We need 20 a year of the part that keeps the inner rings of two 6005 bearings apart on a drone motor's shaft while a locknut squeezes the whole stack with about 9 kN. The outer rings rest on shoulders in an aluminium housing, nominally 46 mm apart and bored 42 mm between them; the shaft's seats are 25.006 mm, and the inner rings' end faces reach out to about 32 mm. The bearings have some 0.12 mm of end play together, and the nut must not use it up, because the shaft turns at up to 4,800 rpm.

The length matters far more than anything else. If the part is shorter than the distance between the housing's shoulders by more than the end play, the nut drives the balls against their tracks. So I turn it from 42CrMo4 to 46.5 mm, which leaves 0.5 mm to grind off above the nominal 46 mm that the model shows, then grind both ends to match the shoulders of its own housing within 0.03 mm, a quarter of the end play.

The bore is 25.2 mm and slides over the shaft's seats. The outside is 31 mm, so it presses on the inner rings alone and stays 5.5 mm clear of the housing all round.

That ring has 256 mm² of section. Under 9 kN it sees 35 MPa and shortens by 35 / 205,000 × 46 = 0.008 mm, which the allowance covers. The ends stay square-edged for full contact, and the part is blackened against rust.

The model, in CadQuery:

```python
"""Bearing spacer. Between the inner rings; ground to its own housing's shoulders within 0.03, a quarter of the bearings' end play, so the nut loads no ball."""

import cadquery as cq

TOWER_TOP = 84
BEARING_BORE = 25
BEARING_W = 12
BEARING_Z = (14, TOWER_TOP - BEARING_W)
THRUST_RING_D = 31

SPACER_BORE, SPACER_LENGTH = BEARING_BORE + 0.2, BEARING_Z[1] - BEARING_Z[0] - BEARING_W

result = (
    cq.Workplane("XY")
    .circle(THRUST_RING_D / 2)
    .circle(SPACER_BORE / 2)
    .extrude(SPACER_LENGTH)
)
```
